Four of these per frame, 8,000 a year, hold the upper deck of a small quadcopter above its arms.

The part stands between two flat faces 32 mm apart. From below, an M3 screw comes through the arm and reaches 5 mm into it; from above, another comes through the deck and reaches 4 mm. Both plates have 3.2 mm holes.

A soft plastic cradle is pushed down over it from above, before the deck goes on. The cradle must come to rest 6.5 mm above the arm and stay there by its own grip. Its sleeve flexes over 5.6 mm and grips at 5 mm.

When a duct hits something, 30 N acts 85 mm outside one pillar, and the next pillar, 22 mm further in, holds the arm down with about 120 N. Technicians hold the part by hand while they drive the screws.

Two diameters do the cradle's work. The ends are 5.6 mm across and 6.5 mm long, and between them the pillar is waisted to 5 mm. A 1 mm cone joins the two, so the lower end forms the shoulder on which the cradle rests, 6.5 mm up. The upper cone lets the sleeve slide back off.

It is turned from 6061-T6 bar. The ends are knurled for fingers and chamfered 0.3 mm.

A 2.5 mm core hole runs right through, so one drilling serves both threads. Each is tapped M3 for 6.5 mm, which leaves 1.5 mm beyond the longer screw. The smallest section is the end face: 5 mm outside and 3.6 mm inside, at the thread's countersink, leaves 9.5 mm², so 120 N gives 13 MPa. Strength is no issue, and the diameter comes from the thread and the grip.

The model, in FreeCAD:

```python
"""Short pillar."""

import FreeCAD as App
import Part
from FreeCAD import Vector

ARM_T = 3
LONG_PILLAR = 35
SHORT_PILLAR = LONG_PILLAR - ARM_T
PILLAR_END_D, PILLAR_WAIST_D = 5.6, 5
KNURL_L, PILLAR_CONE, PILLAR_CHAMFER = 6.5, 1, 0.3  # the diamond knurl is rolled on, and drawn plain
PILLAR_THREAD = 3
PILLAR_CORE = 2.5
THREAD_DEPTH, THREAD_MOUTH = 6.5, 3.6  # the core hole runs right through
length = SHORT_PILLAR

end_r, waist_r = PILLAR_END_D / 2, PILLAR_WAIST_D / 2
half = [(PILLAR_CORE / 2, THREAD_DEPTH), (PILLAR_THREAD / 2, THREAD_DEPTH),
        (PILLAR_THREAD / 2, (THREAD_MOUTH - PILLAR_THREAD) / 2), (THREAD_MOUTH / 2, 0), (end_r - PILLAR_CHAMFER, 0), (end_r, PILLAR_CHAMFER),
        (end_r, KNURL_L), (waist_r, KNURL_L + PILLAR_CONE)]
outline = half + [(r, length - z) for r, z in half[::-1]]
profile = Part.makePolygon([Vector(r, 0, z) for r, z in outline + outline[:1]])
post = Part.Face(profile).revolve(Vector(0, 0, 0), Vector(0, 0, 1), 360)

result = post
Part.show(result)
```
